A long tension spring takes some of a lifting slide's weight. Each end hooks onto a post: one on the fixed housing, one on the slide. Design a single post that serves both places; at two per machine that is 600 a year.

The housing's wall and the slide face each other 23 mm apart. The spring runs midway, its axis 11.5 mm from each face. Both walls have a through M4 thread; the thinner wall is 6 mm, and nothing may come out behind it. The spring is 11 mm across, of 1 mm wire, and pulls with 5.5 to 15 N at right angles to the post as the slide moves 100 mm. The hook must not jump off. The fitter has ordinary spanners.

A hook that pulls 11.5 mm out from the wall needs a groove to lie in. The post is turned from hexagon bar in free-cutting steel and blackened. The hexagon, 7 mm across flats and 4 mm high, stays on at the foot for a spanner.

The M4 stub is 5.8 mm long, so it ends inside the 6 mm wall. The 3 mm neck runs from 6 to 12.5 mm: its outer end stops the hook from slipping off, and its inner end lies where the 11 mm coils begin, so they do not rub on the thicker shank. A 5 mm head closes it. Standing 14 mm out from its wall, the post stays 9 mm from the opposite face.

The weakest place is the 3 mm thread relief at the wall. There 15 N x 11.5 mm gives 65 MPa, low for steel that is loaded at every stroke.

The part in build123d (millimetres):

```python
"""Spring post."""

import math
from types import SimpleNamespace as Sizes
from build123d import *

PIN_STUB = 5.8
PIN_RELIEF = 1.5
HEX_AF = 7
SPRING = Sizes(x=-33.3, top=131, bottom=-35, out=11.5, wire=1, outer=11, coils=108, free=127, tension=3, neck=3)


def outline(corners):
    """A closed outline through (x, y) corners; a third number rounds that corner."""
    spots, path = [Vector(c[0], c[1]) for c in corners], []
    for k, corner in enumerate(corners):
        p, r = spots[k], corner[2] if len(corner) > 2 else 0
        a, b = (spots[k - 1] - p).normalized(), (spots[(k + 1) % len(spots)] - p).normalized()
        half = math.radians(a.get_angle(b)) / 2
        path.append([p + a * (r / math.tan(half)), p + (a + b).normalized() * (r / math.sin(half) - r), p + b * (r / math.tan(half))] if r else [p])
    with BuildSketch() as sketch:
        with BuildLine():
            for here, ahead in zip(path, path[1:] + path[:1]):
                if len(here) == 3:
                    ThreePointArc(*here)
                if (here[-1] - ahead[0]).length > 1e-6:
                    Line(here[-1], ahead[0])
        make_face()
    return sketch.sketch


def prism(shape, axis, span, mode=Mode.ADD):
    """Extrudes a sketch or a list of corners along "x" (drawn in y, z), "y" (in x, z) or "z" (in x, y)."""
    plane = {"x": Plane.YZ.offset(span[0]), "y": Plane.XZ.offset(-span[1]), "z": Plane.XY.offset(span[0])}[axis]
    extrude(plane * (outline(shape) if isinstance(shape, list) else shape), amount=span[1] - span[0], dir=plane.z_dir, mode=mode)


def turned(profile, mode=Mode.ADD):
    """Revolves (radius, z) corners about z."""
    revolve(Plane.XZ * outline(profile), Axis.Z, mode=mode)


def hexagon(af):
    return [(af / math.sqrt(3) * math.cos(k * math.pi / 3), af / math.sqrt(3) * math.sin(k * math.pi / 3)) for k in range(6)]


def stub(m):
    """A threaded stub with its relief, under a shoulder at z = 0."""
    r, core = m / 2, 0.375 * m
    return [(0, -PIN_STUB), (core, -PIN_STUB), (r, r - core - PIN_STUB), (r, -PIN_RELIEF), (core, -PIN_RELIEF), (core, 0)]


z, r, neck = SPRING.out, SPRING.neck / 2, SPRING.out - SPRING.outer / 2
with BuildPart() as part:
    turned([*stub(4), (2.5, 0), (2.5, neck), (r, neck), (r, z + 1), (2.5, z + 1), (2.5, z + 2.2), (2.2, z + 2.5), (0, z + 2.5)])
    prism(hexagon(HEX_AF), "z", (0, 4))

result = part.part
```
